Under each upright motor of a spraying drone is a box, 90 x 58 mm with 2.5 mm walls, open below, and this part closes it. From the box's centre, with x outward along the arm, M3 threads wait at (±40, ±24). A speed controller, 56 x 36 mm, stands on the inner face centred at x -13, with M3 threads at x -27 and 1. On four of the six boxes a spray head hangs from a 34 mm flange on the outer face at x 24, held by M3 screws 27 mm apart across the arm, with a 12 mm way for its lead; a sideways knock of 50 N on the head acts 206 mm below. Vents let mist into the box, and the water must get out; 600 a year, all alike.

Everything here is a flat face with holes, so the lid is laser cut from sheet, tumbled and anodised.

The spray head sets the thickness. A 50 N knock gives 10.3 N m at the flange, and it is worst outward along the arm. The lid then pries between its inner screws and the box's outer end wall, about 83 mm apart, with 10.3 / 0.083 = 124 N. At the head's screws, 64 mm away, that bends it by 124 x 64 = 7,900 N mm, and the holes leave 39 mm of its width there. In 2.5 mm of 6061-T6 this gives about 195 MPa, under the yield of about 240; a 2 mm lid would see about 300.

Water collects on this face, the lowest in the box. Two slots, 24 x 6 mm, drain it. They lie at y ±22.5, in the strip between the controller's side and the box wall, and end at x -1, clear of the spray head's flange, so they work whether or not a head is fitted.

The head's holes are cut in all six lids, so one part serves every arm. Where no head hangs they stay open and drain as well. Screw holes are 3.4 mm.

CAD program (OpenSCAD, mm):

```openscad
// Mount lid.
// A slot on each side of the speed controller drains the box.

$fn = 96;

CLEAR_3 = 3.4;  // M3 clearance hole, ISO 273 medium
EAR_Y = 29;
BOX_L = 90;
BOX_W = 2 * EAR_Y;
BOX_CORNER = 4;
LID_T = 2.5;
LID_SCREW_X = 40;
LID_SCREW_Y = 24;
DRAIN_L = 24;  // slots in the lid
DRAIN_W = 6;
DRAIN_Y = 22.5;
ESC_X = -13;
ESC_SCREW_X = 14;
DROP_X = 24;
HOLDER_SCREW_Y = 13.5;
ROD_WAY = 12;
LID_SCREWS = [for (i = [-1, 1], j = [-1, 1]) [i * LID_SCREW_X, j * LID_SCREW_Y]];

module box_sketch() {
    c = BOX_CORNER / 2;
    polygon([
        [-BOX_L / 2, -BOX_W / 2],
        [BOX_L / 2 - c, -BOX_W / 2],
        [BOX_L / 2, -BOX_W / 2 + c],
        [BOX_L / 2, BOX_W / 2 - c],
        [BOX_L / 2 - c, BOX_W / 2],
        [-BOX_L / 2, BOX_W / 2]
    ]);
}

module slot(l, w) {
    hull()
        for (i = [-1, 1])
            translate([i * (l - w) / 2, 0])
                circle(d = w);
}

module mount_lid() {
    screws = concat(LID_SCREWS, [
        [ESC_X - ESC_SCREW_X, 0],
        [ESC_X + ESC_SCREW_X, 0],
        [DROP_X, -HOLDER_SCREW_Y],
        [DROP_X, HOLDER_SCREW_Y]
    ]);
    linear_extrude(LID_T)
        difference() {
            box_sketch();
            for (p = screws)
                translate(p)
                    circle(d = CLEAR_3);
            translate([DROP_X, 0])
                circle(d = ROD_WAY);
            for (j = [-1, 1])
                translate([ESC_X, j * DRAIN_Y])
                    slot(DRAIN_L, DRAIN_W);
        }
}

mount_lid();
```
